Please design the piece that shuts a stator slot after winding. It keeps the wires out of the air gap and off the steel lips at the slot's mouth.

Radii are from the motor's axis. The core is 60 mm long with a bore of radius 29. The mouth is 2.2 mm wide and opens into the slot at radius 30.2. A film liner covers the slot's sides from radius 30.3 outward and stands 3 mm out of the core at both ends, where the end turns begin. Between the liner's sides there is 3.9 mm at radius 30.2, and 4.7 mm at radius 33.3.

At the liner's edge, the path from wire to steel along the insulation must be 3 mm. The voltage is 231 V to the core. The piece goes in endways, over wires that push back toward the bore, and is then varnished. The winding may reach about 130 °C. Leave the slot to the copper as far as you can. 24 a motor, 1.2 million a year.

A flat strip would close the mouth, but at 0.5 mm thick it would lap the liner by only 0.4 mm. I use a U instead, with its back under the mouth and its legs inside the liner. The legs reach from radius 30.2 to 33.3 and lap the liner by 3 mm, which is the insulation path asked for.

The back is about 4 mm wide over a 2.2 mm mouth, so the wires cannot push it through into the bore. It lies 1.2 mm outside the bore, clear of the rotor.

Back and legs are 0.5 mm thick, which leaves the rest of the slot to the copper. The corners are rounded 0.8 mm outside and 0.3 mm inside, so the wall stays even round the bend.

The section is the same all along, so the wedges are cut from a PET profile, which suits 1.2 million a year. PET insulates and bears the 130 °C expected. Each is 66 mm long and ends flush with the liner, where the end turns begin.

CAD program (FreeCAD, mm):

```python
"""Slot wedge."""

from math import cos, pi, radians, sin, tan
import FreeCAD as App
import Part
from FreeCAD import Vector

CORE_L = 60
SLOTS = 24
SLOT_TOP = 30.2
SLOT_CENTRE = 38
SLOT_R = 3.2
FILM_T = 0.25
WEDGE_T = 0.5
WEDGE_R = 0.3
WEDGE_LAP = 3
CUFF = 3
TIER = 10
SLOT_FLARE = 180 / SLOTS
LINER_TOP = SLOT_TOP + 0.1
TIER_PITCH = TIER + FILM_T
WEDGE_END = LINER_TOP + WEDGE_LAP
TIERS = [CORE_L / 2 + CUFF + k * TIER_PITCH for k in range(3)]  # where the end turns of the three phases begin, from the core's middle


def slot(inset=0, top=SLOT_TOP, corner=0):
    """The section of the stator slot on +X, less an inset at its sides and bottom; its two top corners may be rounded."""
    r, flare = SLOT_R - inset, radians(SLOT_FLARE)
    x, y = SLOT_CENTRE - r * sin(flare), r * cos(flare)
    half = y - (x - top) * tan(flare)
    # each rounded corner starts and ends this far from the sharp one
    setback = corner * tan((pi / 2 - flare) / 2)
    side_x, side_y = top + setback * cos(flare), half + setback * sin(flare)
    flat_y = half - setback
    upper = Part.LineSegment(Vector(x, y, 0), Vector(side_x, side_y, 0)).toShape()
    flat = Part.LineSegment(Vector(top, flat_y, 0), Vector(top, -flat_y, 0)).toShape()
    lower = Part.LineSegment(Vector(side_x, -side_y, 0), Vector(x, -y, 0)).toShape()
    bottom = Part.Arc(Vector(x, -y, 0), Vector(SLOT_CENTRE + r, 0, 0), Vector(x, y, 0)).toShape()
    edges = [upper, flat, lower, bottom]
    if corner:
        middle = 3 * pi / 4 + flare / 2
        mid_x, mid_y = top + corner + corner * cos(middle), flat_y + corner * sin(middle)
        upper_round = Part.Arc(Vector(side_x, side_y, 0), Vector(mid_x, mid_y, 0), Vector(top, flat_y, 0)).toShape()
        lower_round = Part.Arc(Vector(top, -flat_y, 0), Vector(mid_x, -mid_y, 0), Vector(side_x, -side_y, 0)).toShape()
        edges = [upper, upper_round, flat, lower_round, lower, bottom]
    return Part.Face(Part.Wire(edges))


def under_wedge():
    """The room for wire between the legs of a wedge."""
    return slot(FILM_T + WEDGE_T, SLOT_TOP + WEDGE_T, WEDGE_R)


section = slot(FILM_T, SLOT_TOP, WEDGE_R + WEDGE_T)
section = section.cut(under_wedge()).cut(slot(top=WEDGE_END))
wedge = section.translated(Vector(0, 0, -TIERS[0])).extrude(Vector(0, 0, 2 * TIERS[0]))

result = wedge
Part.show(result)
```
